A hand-held teach pendant of about 0.4 kg hangs on the front of a machine. Two headed pegs carry it by keyholes in its back, but on its own it would swing and rattle when someone brushes past. Give it a holder.

The pegs are 44 apart, side by side, on a 1.5 mm sheet panel. Each has an M4 stud 8 long, which passes through holder and panel to a nut behind. A collar on the peg keeps the pendant's back 3 in front of whatever it clamps. The pendant's grip is 70 wide and 34 thick. From 20 above the pegs the pendant widens to 84, with corners rounded to 9. To take it off, one lifts it 12 and pulls it forward.

Keep within 30 of the panel, since people walk by. 150 a year.

The pegs already carry the weight, so the holder only has to stop sideways swing. A U-shaped channel does that. It is laser-cut from 1.5 mm DC01, folded twice and powder coated.

The inside width is 71, which leaves half a millimetre on each side of the grip. The cheeks stand 24 out from the panel. The pendant's back is 4.5 out, so they cover 19.5 of its 34 thickness and leave the front free to grasp. Left square, their four free corners could scratch a hand or a passer-by, above all while the pendant is off. They are rounded to a radius of 5, and the edges are deburred before coating.

The channel is 36 high, centred on the pegs, and so ends 18 above them, 2 short of where the pendant widens. Both ends are open, so the pendant can lift 12 and come forward. With a channel 40 high, only the rounding of the pendant's corners would keep it off the cheeks, by 0.35. The studs' play of 0.25, the coat and the cutting tolerance could use that up, and the pendant would then sit on the cheeks instead of the pegs. At 36 high the gap is 2.35.

Two 4.5 mm holes, 44 apart, take the pegs' studs. The pegs clamp the holder to the panel, and it needs no screws of its own.

The part in FreeCAD (millimetres):

```python
"""Pendant holder, lying on its back: z points out from the panel and y up, and the origin is midway between the pegs."""

import FreeCAD as App
import Part
from FreeCAD import Vector

CLEARANCE = {3: 3.4, 4: 4.5, 5: 5.5, 6: 6.6, 8: 9}  # ISO 273, medium
SKIN = 1.5
FOLD = 1.5
PENDANT_GRIP = 70
HOLDER_H, HOLDER_D, HOLDER_R, HOLDER_HOLES = 36, 24, 5, 44


def pair(pitch, at=(0, 0)):
    """Two points side by side."""
    return [(at[0] + s * pitch / 2, at[1]) for s in (-1, 1)]


def clear(shape, points, size, depth):
    """Clearance holes for screws, from z = 0 up."""
    holes = [Part.makeCylinder(CLEARANCE[size] / 2, depth, Vector(x, y, 0)) for x, y in points]
    return shape.cut(holes)


def trough(width, depth, length, radius, z=0):
    """A block along y with its two long bottom edges rounded."""
    block = Part.makeBox(width, length, depth, Vector(-width / 2, -length / 2, z))
    edges = [e for e in block.Edges
             if abs(e.CenterOfMass.z - z) < 0.001 and abs(e.CenterOfMass.y) < 0.001]
    return block.makeFillet(radius, edges)


def channel(width, depth, length, t=SKIN, radius=FOLD):
    """Bent sheet, open toward +z."""
    outside = trough(width, depth, length, radius + t)
    inside = trough(width - 2 * t, depth, length + 2, radius, t)
    return outside.cut(inside)


def make_pendant_holder():
    part = channel(PENDANT_GRIP + 1 + 2 * SKIN, HOLDER_D, HOLDER_H)
    corners = [e for e in part.Edges
               if abs(e.CenterOfMass.z - HOLDER_D) < 0.001
               and abs(abs(e.CenterOfMass.y) - HOLDER_H / 2) < 0.001]
    part = part.makeFillet(HOLDER_R, corners)  # the cheeks' free corners, where people walk by
    return clear(part, pair(HOLDER_HOLES), 4, SKIN)


result = make_pendant_holder()
Part.show(result)
```
